We need a carrier for the servo motor that stands above a router's vertical ball screw and travels with the ram. Measured from the screw's axis, the ram offers the top edge of a steel plate 200 mm wide and 20 mm thick, whose centreline lies 44 mm in front. The ram's welded tube lies against that plate's front face and, with its lid, rises about 9 mm above the edge. The motor has a 100 mm square flange, a 95 mm spigot 3 mm high and four 6.6 mm holes on a 115 mm circle. It is 198 mm tall, weighs 6 kg and gives 14.7 N m at peak. A 55 mm coupling ends 4 mm below the plate edge's level. An air cylinder's top plate stands 125 mm to the left and a cable chain 136 mm to the right. Twelve a year, indoors.

The motor must sit square over the screw, so its spigot bore and seat are milled in a flat plate of S235, 200 × 106 × 15 mm. The width follows the ram's edge and leaves 25 mm to the cylinder's top plate. The ram's tube begins 54 mm before the screw's axis. A plate that reached so far would touch it, and the play of the M8 holes, 0.5 mm each way, could not be used forward to centre the motor. The front edge therefore lies 52 mm before the axis. Of this 2 mm gap, 1.5 mm is left for errors of the tube and its weld when the play is used up.

The 95 mm bore goes right through, with a lead-in for the spigot, and the motor's shaft reaches down into the coupling. Four M6 threads lie on the 115 mm circle. With M6 × 20 screws and a 10 mm motor flange, 10 mm of thread is engaged.

Along the front edge, four M8 screws at ±65 and ±88 mm enter the ram's plate on its centreline. The motor overhangs them by only 44 mm: 59 N × 44 mm = 2.6 N m. Load therefore does not set the thickness. The two rear corners carry no screws and are cut off by 40 mm. The seats are masked before painting.

The model, in build123d:

```python
"""Z motor plate."""

import math
from build123d import *

BEDDING = 3
RAIL_30 = dict(width=28, height=26, waist=20.5, pitch=80, screw=8, sink=12, top=45, gap=6, block=60, long=97.4, steel=70, holes=40, deep=10)
RAIL_25 = dict(width=23, height=22, waist=16.6, pitch=60, screw=6, sink=9, top=40, gap=5.5, block=48, long=84, steel=58, holes=35, deep=8)
BED_SEAT = 12
GUIDE_HEIGHT = BEDDING + BED_SEAT + RAIL_30["top"]
SERVO_LINEAR = dict(frame=100, length=157, spigot=95, circle=115, flange=10, screw=6, shaft=24, out=45, key=0, plugs=(90, 135))
SERVO_Z = dict(SERVO_LINEAR, length=198, plugs=(60, 110))
BEAM_FRONT = -1455
SADDLE_THICK = 30
SADDLE_BACK = BEAM_FRONT - GUIDE_HEIGHT
SADDLE_FRONT = SADDLE_BACK - SADDLE_THICK
RISER = 28
RAM_PLATE = 20
RAM_BACK = SADDLE_FRONT - RISER - RAIL_25["top"]
SCREW_Y = (SADDLE_FRONT + RAM_BACK) / 2
Z_MOTOR_PLATE, Z_MOTOR_PLATE_SCREWS = (200, 106, 15), [-88, -65, 65, 88]
TUBE_GAP = 2  # keeps the front edge off the ram's tube, so that the motor can be centred
CLEARANCE = {3: 3.4, 4: 4.5, 5: 5.5, 6: 6.6, 8: 9, 10: 11, 16: 17.5}
LEAD_IN = 0.5
BELOW = (Align.CENTER, Align.CENTER, Align.MAX)
UP = (0, 0, 1)


def facing(point, normal, across=None):
    """A place on a face: its z points out of the material."""
    return Plane(origin=point, z_dir=normal, x_dir=across).location


def spots(points, z, normal=UP):
    return [facing((x, y, z), normal) for x, y in points]


def polar(radius, angle):
    return radius * math.cos(math.radians(angle)), radius * math.sin(math.radians(angle))


def ring(diameter, count, start=0, x=0, y=0):
    return [(x + u, y + v) for u, v in (polar(diameter / 2, start + 360 * k / count) for k in range(count))]


def drill(places, diameter, depth):
    with Locations(*places):
        Cylinder(diameter / 2, depth, align=BELOW, mode=Mode.SUBTRACT)


def lead_in(place, diameter):
    with Locations(place):
        Cone(diameter / 2, diameter / 2 + LEAD_IN, LEAD_IN, align=BELOW, mode=Mode.SUBTRACT)


BRACKET_FACE = RAM_BACK - SCREW_Y

width, depth, thickness = Z_MOTOR_PLATE
with BuildPart() as plate:
    with BuildSketch() as outline:
        with Locations((0, BRACKET_FACE - RAM_PLATE + TUBE_GAP)):
            Rectangle(width, depth, align=(Align.CENTER, Align.MIN))
        chamfer(outline.vertices().group_by(Axis.Y)[-1], 40)
    extrude(amount=thickness)
    drill([Pos(0, 0, thickness)], SERVO_Z["spigot"], thickness)
    lead_in(Pos(0, 0, thickness), SERVO_Z["spigot"])
    drill(spots(ring(SERVO_Z["circle"], 4, 45), thickness), 6, thickness)
    drill(spots([(x, BRACKET_FACE - RAM_PLATE / 2) for x in Z_MOTOR_PLATE_SCREWS], thickness), CLEARANCE[8], thickness)

result = plate.part
```
